Please design the end stop for an air cylinder's piston, 40,000 a year. It lies on the piston's flat face, our datum, in a 40 mm bore. A sleeve stands at its centre, with an 18 mm neck 1.4 mm high under a 20 mm collar. At 3 mm from the datum it lands on a flat metal ring, 24.5 mm inside and 38.9 outside.

It takes what the air brake leaves: 20 kg at 0.3 m/s with 754 N behind it. Metal mustn't meet, and squeeze has to stay below 2 mm. A 5 mm vent in the ring, centred 16.1 mm from the axis, may not be covered completely. When the stroke reverses, air from the centre must reach the whole piston face at once. Grease, -20 to 80 °C.

Repeated blows in grease suit TPU of 90 Shore A, and injection moulding gives the pads and slots in one shot. The flat back is the parting face, and the rims taper 0.25 mm a side for release.

A 1.2 mm web fits the 1.4 mm neck. Its 17.8 mm bore stretches onto the 18 mm neck, and the collar keeps it there, so no glue is needed.

Six pads rise to 3 mm. The outside is 34 mm, and 33.5 at the landing face, which leaves nearly 2 mm of the vent open. Between the pads are slots 3.5 mm wide and 1.8 deep, 38 mm² together, through which air spreads over the piston at reversal.

The pads bear on about 315 mm². At an assumed 40 MPa modulus that makes 4.2 kN/mm. The 0.9 J landing then squeezes them about 0.86 mm at 3.6 kN, inside the 2 mm allowed. Stiffness and life remain to be tested.

The part in CadQuery (millimetres):

```python
"""Buffer. It lies on the piston's face, stretched on the sleeve's neck; its pads land on the flat metal ring with what the air cushion leaves."""

import cadquery as cq

EDGE = 0.5
BUFFER_D, BUFFER_T, BUFFER_WEB, PAD_BORE = 34, 3, 1.2, 24
PADS, AIR_SLOT = 6, 3.5  # the slots let air onto the whole face at the end of the stroke
SIDE_PLAY = 0.1
NECK_D = 18


def ring(section):
    """A closed section of (diameter, z), revolved."""
    return (
        cq.Workplane("XZ")
        .polyline([(d / 2, z) for d, z in section])
        .close()
        .revolve(360, (0, 0, 0), (0, 1, 0))
    )


bore = NECK_D - 2 * SIDE_PLAY
slots = (
    cq.Workplane("XY", origin=(0, 0, BUFFER_WEB))
    .polarArray(BUFFER_D / 2, 180 / PADS, 360, PADS)
    .rect(BUFFER_D - NECK_D, AIR_SLOT)
    .extrude(BUFFER_T)
)
buffer = ring([(bore, 0), (BUFFER_D, 0), (BUFFER_D - EDGE, BUFFER_T), (PAD_BORE + EDGE, BUFFER_T), (PAD_BORE, BUFFER_WEB), (bore, BUFFER_WEB)]).cut(slots)

result = buffer
```
